Design a cap for the closed end of a robot's greased pivot. Five go on each machine, 1,000 a year.

From the boss's face: the boss is 107 to 111 across, with a bore of 71.97 and six M6 threads on a 90 circle. A lock nut, 52 across, and the end of the pin turn inside the bore and stand up to 4 mm above the face. The cap must clear them and keep cement dust out and grease in.

Fitters grease the pivot from here with a gun, through a standard M6 nipple on the axis. They take the nipple out when they grease from the other end, so it must stand repeated use. Nothing passes close by outside. Expect knocks from pallets and boots, and washing down.

The cap has to be hollow over the nut, tight on the bore and solid in the middle. I turn it from C45 bar, which needs no tooling and stands knocks. Spigot and hollow are cut first, then the outside.

The spigot is 71.93 and 5 long, 0.04 under the bore. The hollow is 62 across and ends 12 above the face, 8 clear of the highest pin and 5 clear of the nut all round.

Over it I leave 7 mm of steel, tapped right through. That holds the nipple's whole 5.5 mm thread, so it can be taken out and put back often.

The flange is 108 across and 10 thick. The dome is 72 across, which leaves 4 beside the heads of ordinary cap screws. With nothing passing outside, there is no need to sink them. Chamfered edges hold the paint.

CAD program (FreeCAD, mm):

```python
"""Pivot cap."""

import math
import FreeCAD as App
import Part
from FreeCAD import Vector

PLAY = 0.04
CUP_FIT = 0.03
CLEARANCE = {6: 6.6}


def polar(radius, angle):
    return (radius * math.cos(math.radians(angle)), radius * math.sin(math.radians(angle)))


def circle_of(count, radius, first=0):
    return [polar(radius, first + 360 * k / count) for k in range(count)]


def rod_of(d, z0, z1, at=(0, 0)):
    return Part.makeCylinder(d / 2, z1 - z0, Vector(*at, z0))


def spun(points):
    """A solid of revolution about z, from (radius, z) corners."""
    corners = [Vector(r, 0, z) for r, z in points]
    face = Part.Face(Part.makePolygon(corners + corners[:1]))
    return face.revolve(Vector(0, 0, 0), Vector(0, 0, 1), 360)


boss_r = 55
bearing = 72  # outside; 30207
flange, dome, height = 10, 72, 19  # flange, dome diameter, height in all
screw = 6
screw_r = 45
spigot = 5
tap = 6
edge = 0.6
flange_edge = 1
dome_edge = 2.5

spigot_r = (bearing - CUP_FIT - PLAY) / 2
flange_r = boss_r - 1
dome_r = dome / 2
bore_r = (bearing - 10) / 2
bore_top = height - 7

piece = spun([
    (0, bore_top),
    (bore_r, bore_top),
    (bore_r, -spigot + edge),
    (bore_r + edge, -spigot),
    (spigot_r - edge, -spigot),
    (spigot_r, -spigot + edge),
    (spigot_r, 0),
    (flange_r - flange_edge, 0),
    (flange_r, flange_edge),
    (flange_r, flange - flange_edge),
    (flange_r - flange_edge, flange),
    (dome_r, flange),
    (dome_r, height - dome_edge),
    (dome_r - dome_edge, height),
    (0, height),
])

# screw holes
holes = [rod_of(CLEARANCE[screw], -1, flange + 1, at) for at in circle_of(6, screw_r)]
holes.append(rod_of(tap, bore_top - 1, height + 1))

result = piece.cut(holes)
Part.show(result)
```
